Six of these drive a linear motor, two in series per phase; that makes 6,000 a year.

The coil slides, ready wound, over a straight steel tooth 6.62 mm wide and 100 mm long. Paper 0.2 mm thick lines the slots at both sides and stands out 2.5 mm past the tooth's ends. Inside the paper, each slot has room for a leg 7.64 mm wide and 23.5 mm high. The next coil's centre is 29.33 mm away.

From the tooth's middle, the winding may reach 63 mm toward either end; resin covers it there. Both wire ends must come out at the same end, to be soldered over 6 mm and sleeved in the space between neighbouring coils.

Electrical needs: at least 96 turns, for the motor's 560 N at 7.3 A, and no more than 29 W at that current with the copper at 120 °C. The supply is 600 V.

Self-bonding enamelled copper wire is wound on a former and baked by its own current, so the coil keeps its shape without a bobbin that would take slot room.

The wire is 1.2 mm bare and 1.33 mm overall. Six layers of 16 give 96 turns. Laid square, six layers would need 6 x 1.34 = 8.04 mm and not fit. Nested in each other's grooves, they take 7.14 mm and leave 0.25 mm of play a side. Bare copper fills 60% of the space.

The wire is about 24.3 m long: 24.3 x 0.01724 / 1.131 = 0.37 ohm, or 0.52 ohm at 120 °C. At 7.3 A that is 27.5 W.

The inner corners have a 1.5 mm radius and start where the paper ends. The turns cross over at the end without tails, where the winding grows to 62.9 mm from the middle. Both tails leave at the other end and turn down beside the coil, 6 mm apart in depth, so neighbours' joints don't meet.

The part in FreeCAD (millimetres):

```python
"""Coil. The origin is the middle of the tooth's free face, and z rises toward the tooth's root."""

import FreeCAD as App
import Part
from FreeCAD import Vector
from math import cos, radians, sin, tan

SHEET, SHEETS = 0.5, 200  # the stack is pressed and built to its width, with a sheet more or less
STACK = SHEET * SHEETS
POLE_PITCH, POLES, SLOTS, SLOT_DEPTH = 16, 11, 12, 26
TOOTH_PITCH = POLE_PITCH * POLES / SLOTS
COATED = 1.33
WIRE_PITCH = 1.34
LAYERS = 6
TURNS = 16
NEST, RIDE = WIRE_PITCH * sin(radians(60)), 0.35  # a layer lies in the grooves of the last, and rides higher where they cross
COIL_R = 1.5
BEND_R, TAIL_RISE, TAIL_Z = 3, 2, 11.5  # the tails, 27 and 32 long, are joined, sleeved and then tucked down between the coils
LINER = 0.2
LINER_OUT = 2.5
BUILD = WIRE_PITCH + (LAYERS - 1) * NEST
COIL_TOP = SLOT_DEPTH - LINER
LINER_L = STACK + 2 * LINER_OUT
WINDOW_W, WINDOW_L = TOOTH_PITCH - BUILD, LINER_L + 2 * COIL_R
TOP_TURN = COIL_TOP - WIRE_PITCH / 2
START = Vector(-TOOTH_PITCH, (WIRE_PITCH - WINDOW_L) / 2 - NEST, TAIL_Z)
FINISH = Vector(TOOTH_PITCH, (WIRE_PITCH - WINDOW_L) / 2 - BUILD, TAIL_Z)
TAILS = [  # from each tip to the top turn; the inner one climbs over the layers
    [
        START,
        Vector(START.x, START.y, TOP_TURN + TAIL_RISE),
        Vector(-TAIL_RISE, START.y, TOP_TURN + TAIL_RISE),
        Vector(0, START.y, TOP_TURN),
    ],
    [FINISH, Vector(FINISH.x, FINISH.y, TOP_TURN)],
]


def laid(corners):
    """The middle line of a wire."""
    edges, start = [], corners[0]
    for before, corner, after in zip(corners, corners[1:], corners[2:]):
        back, ahead = (before - corner).normalize(), (after - corner).normalize()
        half_turn = (corner - before).getAngle(after - corner) / 2
        setback = BEND_R * tan(half_turn)
        bend_start, bend_end = corner + back * setback, corner + ahead * setback
        middle = corner + (back + ahead).normalize() * (BEND_R / cos(half_turn) - BEND_R)
        edges += [Part.makeLine(start, bend_start), Part.Arc(bend_start, middle, bend_end).toShape()]
        start = bend_end
    return edges + [Part.makeLine(start, corners[-1])]


def winding():
    """Each turn: bend radius, step out from the layer below, extra length at the crossing end, and rise."""
    for layer in range(LAYERS):
        radius, rise = COIL_R + WIRE_PITCH / 2 + layer * NEST, WIRE_PITCH if layer % 2 else -WIRE_PITCH
        yield radius, NEST if layer else WIRE_PITCH - NEST, layer * RIDE, 1.5 * rise  # the half pitch finds the grooves
        yield from [(radius, 0, layer * RIDE, rise)] * (TURNS - 1)


def make_coil():
    """One wire, wound down and up in layers; the turns cross over at the end that has no tails."""
    cx, cy, z, bends = WINDOW_W / 2 - COIL_R, WINDOW_L / 2 - COIL_R, TOP_TURN, []
    up = Vector(0, 0, 1)
    for radius, step_out, ride, rise in winding():
        crossing = Part.makeHelix(2 * abs(rise), abs(rise) / 2, radius).Edges[0]
        if rise < 0:
            crossing = crossing.mirror(Vector(0, 0, 0), up)
        bends += [
            Part.makeCircle(radius, Vector(cx, step_out - cy, z), up, -90, 0),
            crossing.translated(Vector(cx, cy + ride, z)),
            crossing.rotated(Vector(0, 0, 0), up, 90).translated(Vector(-cx, cy + ride, z + rise / 2)),
            Part.makeCircle(radius, Vector(-cx, -cy, z + rise), up, 180, 270),
        ]
        z += rise
    straights = [Part.makeLine(a.lastVertex().Point, b.firstVertex().Point) for a, b in zip(bends, bends[1:])]

    path = laid([*TAILS[0], bends[0].firstVertex().Point])
    for bend, straight in zip(bends, straights):
        path += [bend, straight]
    path += [bends[-1], *laid([bends[-1].lastVertex().Point, *TAILS[1][::-1]])]

    section = Part.Wire(Part.makeCircle(COATED / 2, START))
    return Part.Wire(path).makePipeShell([section], True, True)


result = make_coil()
Part.show(result)
```
